- Joins a frame bar to the plate that carries a hip drive.
- Datum: X out from the wearer's middle, Y back and Z up from the hip axis.
- Bar: 22 high, 12 thick, outer face at X 180, underside at Z 35.5. It runs along Y and ends at Y 55. Two M4 × 20 screws come through it at Y 61.5 and 77.5, Z 46.5. The part is also glued to it.
- Drive plate: 3 mm thick, leaning 3 degrees. Its inner face is at X 192.2 at Z 28 and X 190.7 at Z 57. Six M3 × 8 screws come through it at Y 60.5, 69.5 and 78.5, Z 33 and 53.5.
- Load: up to 15 N m about a sideways axis through the joint, reversing with each step.
- Wet surroundings.
- Both sides of the product use it: 3,000 a year.

The awkward feature is the 3 degree lean between bar and plate. If the part is extruded along Y, the lean is in the profile and no face needs milling. Cut lengths of 6061-T6 only have to be drilled and tapped. The piece is symmetric along Y, so it serves both sides.

The profile is 29 high, 12.2 thick at the bottom and 10.7 at the top. A lip 7 wide and 3 thick reaches under the bar and sets its height before the screws are tight. A hollow of 7 × 6.5 takes out about 3 g.

At 29 mm long it spans all six plate screws. They share the 15 N m: 15,000 × 13.6/954 = 214 N on each corner screw. Their holes are tapped 6.5 deep, and the screws engage 5. The M4 holes go right through, and 8 mm of each bar screw is in thread.

The bar's side is loaded harder. Its two screws stand 16 apart, so each would take 15,000/16 = 938 N, and with about 4 kN of tension and a friction of 0.15 it grips only 600 N. The glue has to keep this joint from slipping at each step. If it carried the whole load over the bar's flat of 14 × 29, it would see about 7 MPa at the corners. A toughened epoxy holds 20 MPa on aluminium in a single dry pull, but only some 3 to 4 MPa when the load reverses for millions of steps in the wet. So the glue can't do it alone, and the screws must be tightened to their full 4 kN: their friction takes 600 × 16 = 9.6 N m, which leaves 5.4 N m and about 2.5 MPa to the glue. That margin is thin, so glued and screwed joints still have to be run wet under the reversing 15 N m.

The part in CadQuery (millimetres):

```python
"""Bar shoe. X and Z are the brief's; Y starts at the middle of the shoe, 69.5 behind the hip axis."""

import math
import cadquery as cq

HIP_X = 195  # where the plane that PLATE_IN is measured from cuts the hip axis, from the wearer's middle
HIP_CANT = 3  # the outer end of the hip axis points up
BAR_Z = 46.5
BAR_H = 22
BAR_T = 12
BAR_BEND_X = 112
BAR_BEND_R = 62
BAR_SCREWS_Y = (61.5, 77.5)
SHOE_LENGTH, SHOE_LOW, SHOE_HIGH, SHOE_LIP = 29, 28, 57, (7, 3)
SHOE_HOLE = {3: (6.5, 8), 4: (13, 16)}  # tapped and drilled depth
SHOE_SCREWS = [(x, y) for x in (60.5, 69.5, 78.5) for y in (33, 53.5)]
PLATE_IN = -1.3
PITCH = {3: 0.5, 4: 0.7}
BAR_END_X = BAR_BEND_X + BAR_BEND_R
SHOE_Y = sum(BAR_SCREWS_Y) / 2


def shoe_body():
    """The extruded profile: square to the bar on one side, canted with the drive plate on the other."""
    inner, low = BAR_END_X + BAR_T / 2, BAR_Z - BAR_H / 2
    cant = math.radians(HIP_CANT)
    face = lambda z: HIP_X + PLATE_IN / math.cos(cant) - z * math.tan(cant)
    block = (
        cq.Workplane("XZ")
        .polyline([(inner, SHOE_LOW), (face(SHOE_LOW), SHOE_LOW), (face(SHOE_HIGH), SHOE_HIGH), (inner, SHOE_HIGH)])
        .close()
        .extrude(SHOE_LENGTH / 2, both=True)
        .edges("|Y")
        .fillet(0.5)
    )
    lip = (
        cq.Workplane("XY", origin=(inner - SHOE_LIP[0] / 2, 0, low - SHOE_LIP[1] / 2))
        .box(SHOE_LIP[0], SHOE_LENGTH, SHOE_LIP[1])
        .edges("|Y and <X")
        .fillet(0.5)
    )
    window = (
        cq.Workplane("XZ", origin=(inner + 5.7, 0, BAR_Z - 7.5))
        .rect(7, 6.5)
        .extrude(SHOE_LENGTH / 2, both=True)
        .edges("|Y")
        .fillet(1.5)
    )
    body = block.union(lip)
    body = body.edges(cq.selectors.NearestToPointSelector((inner, 0, low))).fillet(2)
    body = body.edges(cq.selectors.NearestToPointSelector((inner, 0, low - SHOE_LIP[1]))).fillet(1)
    return body.cut(window)


def shoe_holes():
    """The plane of each group of tapped holes, with Z into the shoe, their places on it, and their size."""
    to_bar = cq.Plane((BAR_END_X + BAR_T / 2, 0, BAR_Z), (0, 1, 0), (1, 0, 0))
    cant = math.radians(HIP_CANT)
    out = cq.Vector(math.cos(cant), 0, math.sin(cant))
    to_plate = cq.Plane(cq.Vector(HIP_X, 0, 0) + out * PLATE_IN, (0, 1, 0), out * -1)
    return [
        (to_bar, [(y - SHOE_Y, 0) for y in BAR_SCREWS_Y], 4),
        (to_plate, [(x - SHOE_Y, -y) for x, y in SHOE_SCREWS], 3),
    ]


def make_bar_shoe():
    shoe = shoe_body()
    for mouth, places, size in shoe_holes():
        for d, depth in zip((size, size - PITCH[size]), SHOE_HOLE[size]):
            shoe = shoe.cut(cq.Workplane(mouth).pushPoints(places).circle(d / 2).extrude(depth))
    return shoe


result = make_bar_shoe()
```
